Front wall, roof and floor of the sealed electronics box on a field machine, 50 a year. Two 2.5 mm aluminium end walls and a flat rim at the rear mouth complete it; outside the end walls it must be 340 wide, between two carrier plates. There is room from z 150 to 540 above the floor, and 130 front to back.

Inside go (width x height x depth): drivers 120 x 110 x 40 and two of 55 x 110 x 34, contactor 50 x 80 x 60, converter 56 x 70 x 30, fuse 34 x 90 x 28, bus bar 30 x 90 x 24, resistor 30 x 90 x 26, fuse block 96 x 80 x 36, and a board 120 x 90. The drivers need a heat sink.

Outside, in front: a charger 200 x 120 x 50 that loses 65 W, and a cable entry plate needing an opening of 168 x 42. Rain, mud, vibration.

I bend the three faces from one sheet, so the only seams are at the end walls and the rim, where TIG welds can run tight all round. 5052 bends and welds well, and conducts heat: the drivers bolt straight to the front wall, which is their heat sink. At 2.5 mm it matches the end walls.

The U is 335 mm wide, 330 high and 117.5 deep. The modules and the board cover about 55% of the wall, which leaves lanes for cable. In front of the deepest one, the contactor, 55 mm stay free for cables to arch over.

Roof and floor have no holes. All cables enter through one opening low in the front wall, where water can't stand on the seals as it would on the roof. The charger hangs outside on the same wall, so its case stays in the open air. But it is bolted flat to the drivers' heat sink. Its free faces have 0.056 m² and the free outside of the wall about 0.08 m², so about half of its 65 W goes into the wall and warms the drivers. Their temperature at full charge is still to be measured.

Modules sit on pressed-in M4 studs in 4 mm holes, so none of their screws passes through to leak. The board stands on six M3 standoffs pressed into 4.2 mm holes. These must be the blind kind, closed at the wall's outer face, or rain gets in through their threads. One 5.5 mm hole takes the earth screw, an M5 that does pass through, and the 0.25 mm gap round it would let rain in. So I bed its head, inside, in neutral-cure silicone, which doesn't corrode the electronics, and the nut is tightened while that is wet. Outside, its toothed washer bites bare metal, kept free of silicone.

CAD program (CadQuery, mm):

```python
"""Control box."""

import cadquery as cq

SIDES = (-1, 1)  # near, far
CLEAR = {3: 3.4, 4: 4.5, 5: 5.5, 6: 6.6, 8: 9, 10: 11, 12: 13, 14: 15}  # ISO 273
PLATE_T = 4
HULL_Y = 166
HULL_OUT = HULL_Y + PLATE_T
BOX_H = 330
BOX_DEEP = 120
BOX_T = 2.5
BOX_EARTH = (100, -66)
BOARD_AT = (-88, 102)
BOARD_HOLES = [(x, y) for x in (-55, 0, 55) for y in (-40, 40)]
MODULES = {  # centre on the wall of the control box; width, height, depth
    "Travel driver": ((-89, -20), (120, 110, 40)),
    "Elevator driver": ((1, -20), (55, 110, 34)),
    "Cutter driver": ((60, -20), (55, 110, 34)),
    "Contactor": ((122, -5), (50, 80, 60)),
    "Converter": ((72, -120), (56, 70, 30)),
    "Fuse": ((130, -108), (34, 90, 28)),
    "Minus bar": ((-8, 100), (30, 90, 24)),
    "Precharge resistor": ((30, 100), (30, 90, 26)),
    "Fuse block": ((100, 100), (96, 80, 36)),
}
CHARGER_AT, CHARGER = (64, 96), (200, 120, 50)  # outside on that wall, in the open air
ENTRY_AT = (-58, -122)
ENTRY = (168, 42)
ENTRY_SCREWS = [(s * (ENTRY[0] / 2 + 9), 0) for s in SIDES]


def holes(d, spots):
    """Cutters for holes through the wall."""
    return cq.Workplane("XY").pushPoints(spots).circle(d / 2).extrude(BOX_T)


MODULE_STUDS = [(x, y + s * (size[1] / 2 - 6)) for (x, y), size in MODULES.values() for s in SIDES]
CHARGER_STUDS = [(CHARGER_AT[0], CHARGER_AT[1] + s * (CHARGER[1] / 2 - 6)) for s in SIDES]
ENTRY_STUDS = [(ENTRY_AT[0] + x, ENTRY_AT[1] + y) for x, y in ENTRY_SCREWS]
STANDOFFS = [(BOARD_AT[0] + x, BOARD_AT[1] + y) for x, y in BOARD_HOLES]
STUD_HOLE = 4
STANDOFF_HOLE = 4.2
BOX_MOUTH = BOX_DEEP - BOX_T
BOX_W = 2 * (HULL_OUT - BOX_T)


def make_control_box():
    """Wall, roof and floor. X runs across the machine, Y up, Z to the rear. The origin is the middle of the wall's front face, at the brief's z 345. The wall is the drivers' heat sink."""
    inside = (
        cq.Workplane("XY", origin=(0, 0, BOX_T))
        .box(BOX_W, BOX_H - 2 * BOX_T, BOX_MOUTH - BOX_T, centered=(True, True, False))
        .edges("|X and <Z")
        .fillet(BOX_T)
    )
    entry = (
        cq.Workplane("XY")
        .center(*ENTRY_AT)
        .rect(*ENTRY)
        .extrude(BOX_T)
        .edges("|Z")
        .fillet(4)
    )
    return (
        cq.Workplane("XY")
        .box(BOX_W, BOX_H, BOX_MOUTH, centered=(True, True, False))
        .edges("|X and <Z")
        .fillet(2 * BOX_T)
        .cut(inside)
        .cut(entry)
        .cut(holes(STUD_HOLE, MODULE_STUDS + CHARGER_STUDS + ENTRY_STUDS))
        .cut(holes(CLEAR[5], [BOX_EARTH]))  # the screw's head is bedded in silicone, inside
        .cut(holes(STANDOFF_HOLE, STANDOFFS))
    )


result = make_control_box()
```
